The fixed mast of a pallet stacker has to be held to the truck's rear bulkhead at two heights, 355 mm apart, by the same piece; that makes 600 a year. Distances are from the bulkhead's face and the truck's centre line. Two mast channels, 101 deep, stand with their middle 143 from the face and their outer sides 720 apart, and they can be welded. The bulkhead has M16 threads in a row at 180 and 240 each side. A cylinder of 55 diameter stands at 322 each side, 57 from the face, and chassis cheeks leave 762 between them. The load tips the mast away with up to 30 kN at the upper height and presses it on with as much at the lower; a deck plate and solid corner blocks will be welded inside the upper one.

One strap can wrap both channels and lie flat on the bulkhead, so this is a U, laser-cut from S355 plate of 12.7 and bent twice. It measures 720 inside, to fit over the channels, and 745 outside, which passes between the cheeks.

The inside bend radius is 30, about 2.4 times the thickness, and the corner still clears the cylinder. Each arm reaches to the middle of its channel and overlaps it by 50. That gives a weld on three sides, about 170 long; with a 3.5 throat it carries 15 kN at 25 MPa.

The strap is 71 high, with four 17.5 holes on its middle line. At the upper height an even share would be 7.5 kN for each M16, but the pull comes in outside the screws and levers the strap against the bulkhead. If it bears there at the inner screws, each outer one takes about 15 x 180 / 60 = 45 kN; an M16 of class 8.8, with a proof load of 91 kN, holds that. The strap alone could not carry that pull round its corners: 15 kN at over 100 mm from the outer screw would bend it far past yield. The deck and blocks do that work.

The model, in build123d:

```python
"""Mast tie."""

import math
from build123d import *

T2 = 2.28
T3 = 3.04
T5 = 4.76
T6 = 6.35
T8 = 7.94
T13 = 12.7
BEND_RADIUS = {T2: 3, T3: 4, T5: 6, T6: 8, T8: 12, T13: 30}
CLEAR = {3: 3.4, 4: 4.5, 5: 5.5, 6: 6.6, 8: 9, 10: 11, 12: 13.5, 16: 17.5}
REAR_WALL_Y = 700
MAST_Y = 843
OUTER_X = 360
TIE_HEIGHT = 71
MAST_BOLT_X = (-240, -180, 180, 240)
CUT = Mode.SUBTRACT


def contour(corners, radii, closed=True):
    """Straight lines through the corners, each rounded to its radius."""
    stretches = []
    for k, (corner, radius) in enumerate(zip(corners, radii)):
        back, on = ((corners[n % len(corners)] - corner).normalized() for n in (k - 1, k + 1))
        if radius:
            half = math.radians(back.get_angle(on)) / 2
            crown = corner + (back + on).normalized() * (radius / math.sin(half) - radius)
            stretches.append([corner + back * radius / math.tan(half), crown, corner + on * radius / math.tan(half)])
        else:
            stretches.append([corner])
    edges = []
    for k, stretch in enumerate(stretches):
        if len(stretch) == 3:
            edges.append(Edge.make_three_point_arc(*stretch))
        if closed or k + 1 < len(stretches):
            edges.append(Edge.make_line(stretch[-1], stretches[(k + 1) % len(stretches)][0]))
    return Wire(edges)


def outline(plane, points):
    """A sketch through corners (u, v) or (u, v, radius)."""
    with BuildSketch(plane) as sketch:
        add(Face(contour([Vector(*p[:2]) for p in points], [sum(p[2:]) for p in points])))
    return sketch.sketch


def inset(points, by, closed=True):
    """The same corners with every edge moved to its left; by is one distance, or one for each edge."""
    by = by if isinstance(by, (list, tuple)) else [by] * len(points)
    corners, moved = [Vector(*p[:2]) for p in points], []
    for k, corner in enumerate(corners):
        come, go = (corner - corners[k - 1]).normalized(), (corners[(k + 1) % len(corners)] - corner).normalized()
        if not closed and k in (0, len(corners) - 1):
            come = go = come if k else go
        turn, radius = come.cross(go).Z, sum(points[k][2:])
        shift = (go * by[k - 1] - come * by[k]) / turn if abs(turn) > 1e-9 else Vector(-go.Y, go.X) * by[k]
        moved.append(((corner + shift).X, (corner + shift).Y, radius and max(radius - math.copysign(1, turn) * min(by[k - 1], by[k]), 0.6)))
    return moved


def pad(plane, points, depth, mode=Mode.ADD):
    extrude(outline(plane, points), amount=depth, dir=plane.z_dir, mode=mode)


def discs(plane, d, centres, depth, mode=Mode.ADD):
    with BuildSketch(plane) as sketch:
        with Locations(*centres):
            Circle(d / 2)
    extrude(sketch.sketch, amount=depth, dir=plane.z_dir, mode=mode)


def holes(plane, d, centres, depth):
    discs(plane, d, centres, depth, CUT)


def fold(plane, points, thickness, width):
    """Bent sheet: the points follow one face, and the metal lies to their left."""
    face = [points[0]]
    for a, b, c in zip(points, points[1:], points[2:]):
        outside = (Vector(*b) - Vector(*a)).cross(Vector(*c) - Vector(*b)).Z > 0
        face.append((*b, BEND_RADIUS[thickness] + thickness * outside))
    face.append(points[-1])
    pad(plane, face + inset(face, thickness, closed=False)[::-1], width)


bolts = MAST_BOLT_X

x, reach = OUTER_X + T13, MAST_Y - REAR_WALL_Y
with BuildPart() as strap:
    fold(Plane.XY, [(-x, reach), (-x, 0), (x, 0), (x, reach)], T13, TIE_HEIGHT)
    for u in bolts:
        holes(Plane.XZ, CLEAR[16], [(u, TIE_HEIGHT / 2)], -T13)

result = strap.part
```
